Near each end of a launching pod on a patrol robot, this part centres a 60 mm round barrel in a six-sided sheet shell and joins the two; with four per robot, the need is 200 a year. From the barrel's axis, the shell's inner faces lie flat at 44.5 mm above and below, and slant to points 43.4 mm to each side; two half shells are fixed to it by M3 screws, one in the middle of each of the four slanted faces. At the front end it must also take an M4 thumb screw, 36 mm to the side of the axis, which keeps the cartridge in. Barrel and cartridge weigh 1.3 kg, shaken at up to three times that, outdoors.

The loads are light, about 38 N, so the screw threads set the thickness. An M3 thread in the edge of a 10 mm plate has 3.5 mm of metal on each side, which leaves the tapping jig some tolerance.

The plate is aluminium 6061, laser cut to the shell's inside shape with 2 mm corner radii. A 60.4 mm bore leaves 0.2 mm all round for the adhesive that holds the barrel. The thinnest wall, behind the slanted faces, is still about 10 mm. The M3 holes run right through it into the bore, so the tap has a free way out.

The thumb screw's M4 thread lies in the side point, where 3.8 mm remains to the bore. The rear plate doesn't need this thread, but one pattern for both ends saves a second part. Powder coating protects it from rain.

The part in CadQuery (millimetres):

```python
"""Bulkhead."""

import cadquery as cq

SIDES = (1, -1)

POD_HEX = [(45, 0), (27, 46)]
POD_T = 1.5
BULKHEAD_T = 10
BARREL_D = 60
KEEPER_X = 36


def pod_facet(side, up, inset=0):
    """A workplane in the middle of one of the pod's slanted faces: x along the pod."""
    (x0, z0), (x1, z1) = POD_HEX
    middle = (side * (x0 + x1) / 2, 0, up * (z0 + z1) / 2)
    out = (side * (z1 - z0), 0, up * (x0 - x1))
    return cq.Workplane(cq.Plane(origin=middle, xDir=(0, 1, 0), normal=out)).workplane(offset=-inset)


(x0, _), (x1, z1) = POD_HEX
loop = [(x0, 0), (x1, z1), (-x1, z1), (-x0, 0), (-x1, -z1), (x1, -z1)]
plate = (
    cq.Workplane("XZ")
    .polyline(loop)
    .close()
    .offset2D(-POD_T)
    .extrude(BULKHEAD_T / 2, both=True)
    .edges("|Y")
    .fillet(2)
    .faces("<Y")
    .workplane(origin=(0, 0, 0))
    .hole(BARREL_D + 0.4)
    .pushPoints([(KEEPER_X, 0)])
    .hole(4)
)
for up in SIDES:
    for side in SIDES:
        plate = plate.cut(pod_facet(side, up, POD_T).circle(3 / 2).extrude(-14))

result = plate
```
